Inside an oil-filled shock absorber for a model truck, this piece makes the damping. The barrel is aluminium with an 11 mm bore. The rod is 3 mm; your part sits on it between a head 5 mm across, above, and a clip 6 mm across, below, which leave 2.5 mm between them.

The rod moves at up to 1.5 m/s on landing. Damping should depend on the oil chosen and not on how closely each barrel was bored, so most of the oil must go through passages that you set. The part must not score the barrel, swell in silicone oil or stick in the cold. Owners will swap it when tuning. Volume: 40,000 a year.

A disc of acetal, 10.8 mm across and 2.5 mm thick, fills the space on the rod and slides on aluminium without scoring it. It leaves a 0.1 mm gap all round.

The damping comes from two 1.2 mm holes. For the same length and oil, flow through them goes as 2 × π × 0.6⁴ / 8 = 0.10, and through the rim gap as 34 × 0.1³ / 12 = 0.003. So in slow movement about 97 % passes through the holes, and a slightly larger barrel changes little.

On landing that sum no longer holds. At 1.5 m/s the piston drives the oil from a ring of 88 mm² through 2.26 mm² of hole, at up to 1.5 × 88 / 2.26 = 58 m/s. Speeding the oil up then takes as much as 970 × 58² / 2 = 1.6 MPa, or about 140 N on the rod, however thin the oil is. Drag in the holes comes on top and does depend on the oil: at 0.34 Pa s, a common shock oil, it is 8 × 0.34 × 0.0025 × 58 / 0.0006² = 1.1 MPa, or about 96 N. The higher pressure also pushes more than 3 % through the rim gap.

The holes sit 3.7 mm from the middle, opposite each other. Their inner edges are then 3.1 mm out, just clear of the clip's 3 mm radius, and 1.1 mm of wall remains outside. The centre hole is 3.1 mm, for the rod. With no undercut, a simple two-part mould makes it. The damping force itself has to be set by trying oils, and for landings by trying hole sizes too: if the shock is too hard there, thinner oil takes off only the drag, and to get below the 140 N the holes must be larger and sit further out to stay clear of the clip.

The model, in FreeCAD:

```python
"""Shock piston."""

import FreeCAD as App
import Part
from FreeCAD import Vector

BODY_BORE = 11
PISTON_T = 2.5


def disc(d, u=0, v=0):
    return Part.makeCylinder(d / 2, PISTON_T, Vector(u, v, 0))


result = disc(BODY_BORE - 0.2).cut([disc(3.1), disc(1.2, 3.7), disc(1.2, -3.7)])
Part.show(result)
```
